This piece locks the right edge of a robot's deck to the side wall and packs it up for a shelf bracket's foot. From the ground point midway between the wheels (x right, y forward, z up): the deck's top is at z 113.5, and the wall spans x 91 to 93.5 with its top at z 115. Deck ears lie in wall notches at y -73.5 to -51.5 and 70.5 to 111.5, flush with the deck. The wall has M2.5 threads at y -61, 79 and 104, z 109. The foot stands at z 115 on M3 screws at x 77, y -45.5 and -1.5, and can pull up with about 40 N. A handle's leg reaches x 74 at y 52 to 60. An antenna's hexagon nut, 8 mm across flats, sits on the wall at y -53, z 101.5. 100 a year.

The foot needs a seat at z 115 and the deck is at 113.5, so the rail is 1.5 mm sheet: its top comes level with the wall's. It is 6061-T4, laser-cut and bent, then drilled in a jig and powder-coated black.

Two tabs pass outward over the deck's ears, through the notches, and turn down the wall's outer face, where three M2.5 screws hold them. The ears are then trapped and the deck can't lift. Between the tabs the edge stops at x 90, 1 mm short of the wall.

The flat starts at x 70 under the foot, with two 3.4 mm holes for its screws. Ahead of the foot it narrows to start at x 80, which leaves 6 mm to the handle's leg.

The rear tab's front lower corner has a 6 mm radius. A square corner would come within 4 mm of the nut's centre, and the nut's points reach 4.6. The radius passes them by 0.5 mm at any angle of the nut.

CAD program (FreeCAD, mm):

```python
"""Deck rail right."""

import math

import FreeCAD as App
import Part
from FreeCAD import Vector

SIDES = (-1, 1)
UP = Vector(0, 0, 1)
FORE = Vector(0, 1, 0)
CLEAR = {2: 2.4, 2.2: 2.5, 2.5: 2.9, 3: 3.4, 4: 4.5}
BODY_W = 187
TOP_Z = 115
OUTER = BODY_W / 2
RAIL_T, RAIL_X, RAIL_TABS, RAIL_TAB_Z = 1.5, (70, 90), ((-73, -52), (71, 111)), 105.5
RAIL_TAB_R = 6  # the rear tab's front corner, which passes the antenna's nut at whatever angle that ends
DECK_Z = TOP_Z - RAIL_T


def grid(centre, spacing):
    return [(centre[0] + i * spacing[0] / 2, centre[1] + j * spacing[1] / 2) for i in SIDES for j in SIDES]


def left(points):
    return [p for p in points if p.x < 0]


RAIL_SCREWS = [Vector(s * (OUTER + RAIL_T), y, z) for s in SIDES for y, z in [(-61, 109), (79, 109), (104, 109)]]
FOOT_BOLTS = grid((0, -23.5), (154, 44))
FOOT_SCREWS = [Vector(x, y, TOP_Z) for x, y in FOOT_BOLTS]


def outline(origin, u_dir, v_dir, *corners):
    """A flat face through corners (u, v), or (u, v, radius) for a rounded one."""
    points = [origin + u_dir * c[0] + v_dir * c[1] for c in corners]
    bends = []
    for i, corner in enumerate(corners):
        p = points[i]
        if len(corner) == 2:
            bends.append((p,))
            continue
        radius = corner[2]
        back = (points[i - 1] - p).normalize()
        ahead = (points[(i + 1) % len(points)] - p).normalize()
        half = back.getAngle(ahead) / 2
        inward = (back + ahead).normalize()
        reach = radius / math.tan(half)
        middle = p + inward * (radius / math.sin(half) - radius)
        bends.append((p + back * reach, middle, p + ahead * reach))
    edges = []
    for i, points_here in enumerate(bends):
        edges.append(Part.LineSegment(bends[i - 1][-1], points_here[0]).toShape())
        if len(points_here) == 3:
            edges.append(Part.Arc(*points_here).toShape())
    return Part.Face(Part.Wire(edges))


def bend(centre, axis, start, length, t, angle=90):
    """A bend in sheet t thick, of inside radius t: it lies about `axis` from `centre` on, and turns away from `start`."""
    near, far, along = centre + start * t, centre + start * (2 * t), axis * length
    section = Part.Face(Part.makePolygon([near, far, far + along, near + along, near]))
    return section.revolve(centre, axis, angle)


def drill(points, way, d, depth):
    return [Part.makeCylinder(d / 2, depth, p, way) for p in points]


def make_deck_rail_left():
    """Lies along the deck's edge; its tabs pass over the wall and are screwed to it."""
    (inside, edge), ((a, b), (c, d)), root, low = RAIL_X, RAIL_TABS, OUTER - RAIL_T, DECK_Z - RAIL_T
    plate = outline(
        Vector(0, 0, DECK_Z), Vector(1, 0, 0), FORE,
        (-inside, a, 3), (-root, a), (-root, b), (-edge, b), (-edge, c), (-root, c), (-root, d),
        (-80, d, 3), (-80, 38, 3), (-inside, 28, 3),
    ).extrude(UP * RAIL_T)

    wall = Vector(-OUTER, 0, 0)
    tabs = [
        outline(wall, FORE, UP, (a, low), (a, RAIL_TAB_Z, 4), (b, RAIL_TAB_Z, RAIL_TAB_R), (b, low)),
        outline(wall, FORE, UP, (c, low), (c, RAIL_TAB_Z - 1, 2), (88, RAIL_TAB_Z - 1), (90, RAIL_TAB_Z), (d, RAIL_TAB_Z, 3), (d, low)),
    ]
    parts = [tab.extrude(Vector(-RAIL_T, 0, 0)) for tab in tabs]
    for y0, y1 in RAIL_TABS:
        parts.append(bend(Vector(-root, y0, low), FORE, Vector(-1, 0, 0), y1 - y0, RAIL_T))
    rail = plate.multiFuse(parts).removeSplitter()

    holes = drill(left(RAIL_SCREWS), Vector(1, 0, 0), CLEAR[2.5], RAIL_T)
    holes += drill(left(FOOT_SCREWS), Vector(0, 0, -1), CLEAR[3], RAIL_T)
    for hole in holes:
        rail = rail.cut(hole)
    return rail.removeSplitter()


result = make_deck_rail_left().mirror(Vector(0, 0, 0), Vector(1, 0, 0))
Part.show(result)
```
